- Holds a lantern's front lens in its hood and squeezes the two sponge gaskets beside it.
- Distances run forward from the lens seat.
- Gaskets: 60 mm outside, 50 mm inside, 2 mm thick when free. With the 2 mm lens flange between them, the stack must be held at 4.7 mm.
- Hood: 72 mm bore. Four 2 mm pins, equally spaced, project 3.5 mm inward, with their centres 6.5 mm from the seat.
- The lens's dome, 40 mm across, stands forward through the part.
- It is fitted from the front, after the pins are soldered in, and must come out again to change a lens.
- Outdoors, in rain.
- 2,000 a year.

The pins' rear sides lie 5.5 mm from the seat and the gaskets must end at 4.7 mm, which leaves exactly 0.8 mm. A flat ring cut from 0.8 mm brass fills that space, and nickel plating protects it.

The ring is 70.5 mm across, 0.75 mm clear of the hood all round. Its 50 mm bore matches the gaskets, so it presses on their whole width and leaves the dome free.

Four notches, 4 mm wide and 3.5 mm deep, let it pass the pins. It is then pressed in and turned 20°, which puts solid metal behind each pin. The notches are no use for a key, though: as they come back into line to let the ring out, the pins stand in front of them and leave only 0.75 mm free inside their tips. So two 2.5 mm holes take a pin key, opposite each other, midway between notches and 32.5 mm from the centre, which keeps them 1.25 mm outside the gaskets.

The pins' tips are only 2.5 mm outside the gasket's edge, so the sheet is bent over a short lever. Each gasket is squeezed from 2 to 1.35 mm, and that pressure alone keeps the ring from turning back.

The model, in CadQuery:

```python
"""Retaining ring."""

import cadquery as cq

LIGHT = 0.8
HOOD_PIN_TURN = 54
RING_BORE = 50
RING_D, RING_TWIST, RING_NOTCH = 70.5, 20, (7, 4)
KEY_HOLE_D, KEY_HOLE_R = 2.5, 32.5

result = (
    cq.Workplane("XY")
    .circle(RING_D / 2)
    .circle(RING_BORE / 2)
    .extrude(LIGHT)
    .polarArray(RING_D / 2, HOOD_PIN_TURN + RING_TWIST, 360, 4)  # notches pass the hood pins
    .slot2D(*RING_NOTCH)
    .cutBlind(LIGHT)
    .polarArray(KEY_HOLE_R, HOOD_PIN_TURN + RING_TWIST + 45, 360, 2)  # holes take a pin key, midway between notches
    .circle(KEY_HOLE_D / 2)
    .cutBlind(LIGHT)
)
```
